A 17.4 kg spraying drone stands on two identical skids, one on each side; 6,000 are needed a year. One skid joins a front and a rear socket and runs along the ground between them.

Interfaces, in mm; x outward from the craft's centreline, y forward from its middle, z up from the ground:

- Socket axes start at (90, ±156, 252) and point along (0.363, ±0.574, −0.735).
- Each socket takes an 18 round end from 15 to 48 along its axis. An M4 bolt crosses it at 34, level and square to the axis.
- Two foam sleeves, bore 17.5, length 176, lie on the ground run at x 206, z 17, centred at y ±142. They are slid on from the ends.

Landing at 1 m/s puts 280 N on each socket. The skids live in mud, rain and spray.

One bent tube does the whole job without a weld or joint near the ground. I choose 18 × 1.5 mm aluminium 6061. At landing the leg sees 280 N, taken at the middle of a sleeve, on a lever of about 107 mm where it leaves the socket: 30 N m / 296 mm³ = 100 MPa. The bend lies further from the sleeve's middle, and there the lever peaks at about 149 mm: 42 N m / 296 mm³ = 140 MPa. That is still well under the yield of the T6 state, about 240 MPa.

T6 tube cracks in tight bends, so it is bent in the softer T4 state and aged afterwards. Both bends lie in one plane, which keeps the bending set-up simple.

The centreline radius is 55 mm, about three diameters. The straight run then reaches y ±234, just past the sleeves' ends at ±230. A 60 mm radius would start the bend under the foam. Sleeves can still be pushed round the bends.

The tube starts 15 mm down each socket axis. Its 4.2 mm bolt holes are drilled after bending, in a jig, so that bending scatter doesn't shift them.

CAD program (build123d, mm):

```python
"""Skid."""

from math import atan2, cos, degrees, hypot, radians, sin, tan
from build123d import *

FLOOR_Z = 252
SKID_X, SKID_D, SKID_WALL, SKID_BEND, SKID_RAKE = 206, 18, 1.5, 55, 35
LEG_X = 90
LEG_Y = 156
LEG_SHORT = 15
LEG_BOLT_AT = 34
FOAM_D = 34
SKID_LEAN = atan2(SKID_X - LEG_X, FLOOR_Z - FOAM_D / 2)
LEG_WAY = Vector(sin(SKID_LEAN), tan(radians(SKID_RAKE)), -cos(SKID_LEAN)).normalized()
LEG_SLANT = degrees(atan2(hypot(LEG_WAY.X, LEG_WAY.Y), -LEG_WAY.Z))
CUT = Mode.SUBTRACT


def leg_place(sx, sy):
    """At the start of a socket's axis, x the way the leg leans."""
    return Pos(sx * LEG_X, sy * LEG_Y, FLOOR_Z) * Rot(0, 0, degrees(atan2(sy * LEG_WAY.Y, sx * LEG_WAY.X)))


def peg(start, way, d, length, draft=0):
    """A round boss or hole from start along way, narrowing by draft."""
    plane = Plane(start, z_dir=way)
    return Solid.make_cone(d / 2, d / 2 - length * tan(radians(draft)), length, plane) if draft else Solid.make_cylinder(d / 2, length, plane)


def skid_path():
    """The right skid's corners, from the front leg's top to the rear leg's."""
    top = Vector(LEG_X, LEG_Y, FLOOR_Z)
    knee = top + LEG_WAY * ((FOAM_D / 2 - FLOOR_Z) / LEG_WAY.Z)
    top += LEG_WAY * LEG_SHORT
    return [top, knee, Vector(knee.X, -knee.Y, knee.Z), Vector(top.X, -top.Y, top.Z)]


LEG_AXIS = Rot(0, 180 - LEG_SLANT, 0)  # z down the leg

with BuildPart() as skid:
    with BuildLine() as path:
        FilletPolyline(*skid_path(), radius=SKID_BEND)
    with BuildSketch(Plane(path.line @ 0, z_dir=path.line % 0)):
        Circle(SKID_D / 2)
        Circle(SKID_D / 2 - SKID_WALL, mode=CUT)
    sweep()
    for sy in (1, -1):
        add(leg_place(1, sy) * LEG_AXIS * peg((0, -15, LEG_BOLT_AT), (0, 1, 0), 4.2, 30), mode=CUT)

result = skid.part
```
